This is the border of a lid that presses food in a turning grill basket; one long side must hook into the basket's wall, while a latch holds the other at x = ±38 mm. From the basket's middle, the hooked wall has 2 mm posts at x = ±52.5 mm with inner faces at y = 67.0 mm in the lowest lid position and 67.9 mm in the highest, joined by 2 mm rails with 5.5 mm gaps; the opposite rails' inner faces are at 65.2 mm in the lowest position, the rail middles are at 67 mm in the highest, and the opening above is 202.5 mm long. The hook must stay 3 mm past the rail's middle however the lid slides, 10 N of food rests on the lid at 230 °C, and 50,000 are made a year.

I make the hook from the frame itself: the near side is cranked outward 8.5 mm as a tongue 89 mm wide to the middle of its wire, which enters between the posts and needs no separate part.

The width is a compromise. In the lowest position there are 67.0 + 65.2 = 132.2 mm between post and far rail, and a frame 130.9 mm wide outside passes with just over 1 mm. In the highest it can slide 2.4 mm away, and the tongue still reaches 3.3 mm past the rail's middle. At 200.5 mm long it clears the opening by 1 mm an end.

Each corner carries 2.5 N, 61 mm from the latch: 152 N·mm, or 99 MPa in 2.5 mm wire. A 2 mm wire would sag 2.4 times as much.

The wire is 304, bent in one plane on a CNC bender, with 5.5 mm corners and 4 mm radii at the tongue. The butt weld is in the middle of the far side, in a straight.

The model, in OpenSCAD:

```openscad
// Lid frame, drawn about its own middle; the side that hooks into the wall is at -Y.

$fn = 96;
eps = 0.01;

FRAME_D = 2.5;  // of the wire
BUTT_GAP = 0.1;  // a butt weld closes the frame in the middle of its far side; it is drawn as a gap
// 1.3 mm of play in the lowest position; in the highest the tongue stays 3 mm past the rail's middle
LID_X = 99;
LID_Y = 64.2;
LID_R = 5.5;
TONGUE_ROOT_X = 50;
TONGUE_TIP_X = 44.5;
TONGUE_OUT = 8.5;
TONGUE_R = 4;

// A whole wire from its +x half; each corner is [x, y, bend radius].
function mirrored(half) = concat(
    half,
    [for (i = [len(half) - 1 : -1 : 0]) [-half[i][0], half[i][1], half[i][2]]]
);

LID_FRAME = mirrored([
    [BUTT_GAP / 2, LID_Y, 0],
    [LID_X, LID_Y, LID_R],
    [LID_X, -LID_Y, LID_R],
    [TONGUE_ROOT_X, -LID_Y, TONGUE_R],
    [TONGUE_TIP_X, -LID_Y - TONGUE_OUT, TONGUE_R]
]);

function point(path, i) = [path[i][0], path[i][1]];

function run(path, i) = point(path, i + 1) - point(path, i);

function heading(path, i) = run(path, i) / norm(run(path, i));

// Distance from a corner to where its bend begins; the wire's two ends have none.
function setback(path, i) =
    i == 0 || i == len(path) - 1 ? 0 :
    let (a = heading(path, i - 1), b = heading(path, i))
    path[i][2] * norm(b - a) / norm(b + a);

// Straight from corner i to the next; it runs slightly into the bends at its ends.
module straight(path, i, d) {
    way = heading(path, i);
    from = setback(path, i) - (i > 0 ? eps : 0);
    to = setback(path, i + 1) - (i + 1 < len(path) - 1 ? eps : 0);
    translate(point(path, i) + way * from)
        rotate([0, 90, atan2(way[1], way[0])])
            cylinder(h = norm(run(path, i)) - from - to, d = d);
}

// Bend at corner i, tangent to the straights on both sides.
module bend(path, i, d) {
    a = heading(path, i - 1);
    b = heading(path, i);
    r = path[i][2];
    outward = (a - b) / norm(a - b);
    turn = 2 * atan2(norm(b - a), norm(b + a));
    translate(point(path, i) - outward * 2 * r / norm(b + a))
        rotate([0, 0, atan2(outward[1], outward[0]) - turn / 2])
            rotate_extrude(angle = turn)
                translate([r, 0])
                    circle(d = d);
}

module wire(path, d) {
    union() {
        for (i = [0 : len(path) - 2])
            straight(path, i, d);
        for (i = [1 : len(path) - 2])
            bend(path, i, d);
    }
}

wire(LID_FRAME, FRAME_D);
```
